The main board and rear fittings of a tabletop trainer go in from behind as one unit, before the cover is fitted. Take heights from the tray's floor, and distances forward from the cover's rear face and sideways from the middle. The opening is 80 wide and 41 high, with M4 threads at ±54, height 17. The 76 x 64 mm board stands on four M3 standoffs, 52 and 118 forward and ±27 sideways. At height 21 the unit carries a rocker switch (cut-out 12.9 x 19.2) at −29, a power socket (8.2) at −12, a push button (8.2) at 5.5 and a cord gland (12.2) at 27. Frame brackets begin 142 forward. Leads are plugged in by hand, in dry rooms, on 1,200 machines a year.

One bent sheet can hold both the board and the panel, so their wiring is finished on the bench. I use 2 mm DC01, laser-cut and folded once, with every hole cut flat.

The floor is 76 mm wide, which leaves 2 mm a side in the opening, and runs 128 mm forward, 5 mm past the board. Between the board and the panel 47 mm stay free for the bodies of the switch, socket and gland.

The panel widens to 124 mm above the fold and is 38 mm high, from 9 to 47 above the tray's floor. It overlaps the opening at the top and sides and reaches the two M4 screws. Those screws are the only fixing. The floor hangs 0.4 mm above the tray, so it slides in freely, and comes to rest on the tray if someone presses on the board.

The model, in build123d:

```python
"""Drawer. Carries the main board and the rear fittings. It is slid in and plugged up before the cover goes on.

X runs rearward from the cover's front face, so the cover's rear face is at x = 500. Z runs up from the table, so the tray's floor is at z = 5.
"""

import math
from build123d import *

def sin(degrees):
    return math.sin(math.radians(degrees))


def cos(degrees):
    return math.cos(math.radians(degrees))


M4_CLEAR = 4.5
STANDOFF_HOLE = 4.2
LENGTH = 500
REAR_SCREW_Y = 54
REAR_SCREW_Z = 22
FOOT_H = 3
TRAY_T = 2
TRAY_R = 2
TRAY_PLAY = 0.4
FLOOR_Z = FOOT_H + TRAY_T
DRAWER_X0, DRAWER_Z, DRAWER_W = 372, FLOOR_Z + TRAY_PLAY, 76
PANEL_X, PANEL_W, PANEL_BOTTOM, PANEL_TOP = LENGTH + TRAY_T, 124, 14, 52
PORT_Z, SWITCH_Y, JACK_Y, RESET_Y, GLAND_Y = 26, -29, -12, 5.5, 27
SWITCH_CUT, JACK_HOLE, RESET_HOLE, GLAND_HOLE = (12.9, 19.2), 8.2, 8.2, 12.2
BOARD_X = 415
BOARD_HOLES = (66, 54)
SIDES = (-1, 1)


def leftward(heading):
    return Vector(-sin(heading), cos(heading))


def walk(start, heading, moves):
    """Points and headings along each move: a length, or a bend (radius, degrees to the left)."""
    here, legs = Vector(*start), []
    for move in moves:
        if isinstance(move, tuple):
            radius, turn = math.copysign(move[0], move[1]), move[1]
            centre = here + leftward(heading) * radius
            legs.append([(centre - leftward(h) * radius, h) for h in (heading, heading + turn / 2, heading + turn)])
        else:
            legs.append([(here, heading), (here + leftward(heading - 90) * move, heading)])
        here, heading = legs[-1][-1]
    return legs


def band(start, heading, moves, thickness):
    """Section of a bent sheet: one face follows the moves, and the thickness lies to its left."""
    legs, edges = walk(start, heading, moves), []
    for leg in legs:
        for offset in (0, thickness):
            points = [p + leftward(h) * offset for p, h in leg]
            edges.append(Edge.make_line(*points) if len(points) == 2 else Edge.make_three_point_arc(*points))
    edges += [Edge.make_line(p, p + leftward(h) * thickness) for p, h in (legs[0][0], legs[-1][-1])]
    return Face(Wire.combine(edges)[0])


BOARD_POSTS = [(BOARD_X + i * BOARD_HOLES[0] / 2, j * BOARD_HOLES[1] / 2) for i in SIDES for j in SIDES]
DRAWER_SCREWS = [((LENGTH, s * REAR_SCREW_Y, REAR_SCREW_Z), (1, 0, 0)) for s in SIDES]

bend = TRAY_R + TRAY_T
with BuildPart() as drawer:
    with BuildSketch(Plane.XZ):
        add(band((DRAWER_X0, DRAWER_Z), 0, [PANEL_X - DRAWER_X0 - bend, (bend, 90), PANEL_TOP - DRAWER_Z - bend], TRAY_T))
    extrude(amount=DRAWER_W / 2, both=True)
    with BuildSketch(Plane.YZ.offset(PANEL_X)):
        with Locations((0, (PANEL_BOTTOM + PANEL_TOP) / 2)):
            RectangleRounded(PANEL_W, PANEL_TOP - PANEL_BOTTOM, 4)
    extrude(amount=-TRAY_T)
    with BuildSketch(Plane.YZ.offset(PANEL_X)):
        with Locations((SWITCH_Y, PORT_Z)):
            Rectangle(*SWITCH_CUT)
        for y, hole in ((JACK_Y, JACK_HOLE), (RESET_Y, RESET_HOLE), (GLAND_Y, GLAND_HOLE)):
            with Locations((y, PORT_Z)):
                Circle(hole / 2)
        with Locations([at[1:] for at, _ in DRAWER_SCREWS]):
            Circle(M4_CLEAR / 2)
    extrude(amount=-TRAY_T, mode=Mode.SUBTRACT)
    with Locations([(x, y, DRAWER_Z + TRAY_T) for x, y in BOARD_POSTS]):
        Hole(STANDOFF_HOLE / 2, TRAY_T)

result = drawer.part
```
